A drone's arm tube is held at its root between two flat plates. This piece grips the tube and joins the plates. Distances run along the arm from the body's centre, heights from the tube's axis.
- Tube: 40 mm outside, starting at 70 mm.
- Plates: inner faces 24.5 mm above and below the axis, each 1.5 mm thick, with holes for M5 x 10 screws at 77 and 113 mm, 15.5 mm to either side.
- An M5 x 10 screw through the upper plate at 82 mm, on the arm's line, must reach through the tube's wall to fix its angle.
- The grip is tightened from above, through plate holes at 77 and 113 mm, 26 mm to one side.
- Load: 260 N upward at 700 mm.
- Free length: 56 to 121 mm.
- The tube must be replaceable. 8,000 pieces a year.

The load about the middle of the grip is 260 N x 605 mm = 157 N m. It leaves as a couple of 3.1 kN at each plate, so the piece is a shear web as much as a clamp.

Everything but the holes runs along the arm, so I extrude the section in 6061-T6, saw it to 50 mm, then bore, drill, tap and slit it. An extruded bore can stray by some 0.3 mm, and the tube has only 0.1 mm of play, so the bore leaves the die at 39 mm and is cut to 40.1 mm before the piece is slit. The finished section is a ring with a 40.1 mm bore and a 2 mm wall, a full 41 mm pad under the upper plate and two 10 mm rails on the lower one.

Two ears, each 13 mm thick, stand at one side of the ring, above and below a 2 mm slit. They join the ring at its solid corners, so the pinch doesn't hang on the thin wall. The upper ear is drilled clear, the lower one tapped M5. Above the bore 4.4 mm of metal takes the locating screw's thread. A 0.6 mm chamfer at the outer mouth leads the tube in.

The part in FreeCAD (millimetres):

```python
"""Root clamp. x runs along the arm from the body's centre. It is the shear web between the two plates"""

import FreeCAD as App
import Part
from FreeCAD import Vector

M5_CLEAR = 5.5
ROOT_R, CLAMP_END = 70, 120
PLATE_GAP = 49
CLAMP_BORE, CLAMP_WALL, CLAMP_W, CLAMP_RAIL, CLAMP_LEAD = 40.1, 2, 41, 10, 0.6
CLAMP_RS = (77, 113)
CLAMP_BOLTS = 31
PIN_R = 82
CLAMP_EARS = (-14, 14)
CLAMP_PINCH = 26
CLAMP_EAR_END = 31
SLIT = 2
X_AXIS = Vector(1, 0, 0)
CLAMP_SCREWS = [(r, s * CLAMP_BOLTS / 2) for r in CLAMP_RS for s in (-1, 1)]
CLAMP_PINCHES = [(r, CLAMP_PINCH) for r in CLAMP_RS]


def bar(y0, y1, z0, z1, radius):
    """A bar along the whole clamp, with its long edges rounded."""
    box = Part.makeBox(CLAMP_END - ROOT_R, y1 - y0, z1 - z0, Vector(ROOT_R, y0, z0))
    return box.makeFillet(radius, [e for e in box.Edges if e.BoundBox.XLength > 1])


def cone(r0, r1, x0, x1):
    """A cylinder or cone round the x axis, with its seam on the side of the ears."""
    if r0 == r1:
        shape = Part.makeCylinder(r0, x1 - x0, Vector(x0, 0, 0), X_AXIS)
    else:
        shape = Part.makeCone(r0, r1, x1 - x0, Vector(x0, 0, 0), X_AXIS)
    return shape.rotated(Vector(0, 0, 0), X_AXIS, -90)


def circles(d, places, z0, z1):
    return [Part.makeCylinder(d / 2, z1 - z0, Vector(x, y, z0)) for x, y in places]


def root_clamp_section():
    """A ring round the tube, with a flat for the upper plate, two rails for the lower one, and two ears."""
    half, top = CLAMP_W / 2, PLATE_GAP / 2
    ring = cone(bore + CLAMP_WALL, bore + CLAMP_WALL, ROOT_R, CLAMP_END)
    parts = [bar(-half, half, 0, top, 0.8)]
    for y in (-half, half - CLAMP_RAIL):
        parts.append(bar(y, y + CLAMP_RAIL, -top, 0, 0.8))
    parts.append(bar(0, CLAMP_EAR_END, *CLAMP_EARS, 0.8))
    section = ring.multiFuse(parts).removeSplitter()
    return section.cut(cone(bore, bore, ROOT_R, CLAMP_END))


bore, mouth = CLAMP_BORE / 2, CLAMP_BORE / 2 + CLAMP_LEAD
clamp = root_clamp_section()
clamp = clamp.cut(cone(bore, mouth, CLAMP_END - CLAMP_LEAD, CLAMP_END))
clamp = clamp.cut(Part.makeBox(CLAMP_END - ROOT_R, CLAMP_EAR_END, SLIT, Vector(ROOT_R, 0, -SLIT / 2)))

holes = circles(5, CLAMP_SCREWS + CLAMP_PINCHES, -PLATE_GAP / 2, PLATE_GAP / 2)
holes += circles(5, [(PIN_R, 0)], 0, PLATE_GAP / 2)
holes += circles(M5_CLEAR, CLAMP_PINCHES, 0, CLAMP_EARS[1])
for hole in holes:
    clamp = clamp.cut(hole)

result = clamp.removeSplitter()
Part.show(result)
```
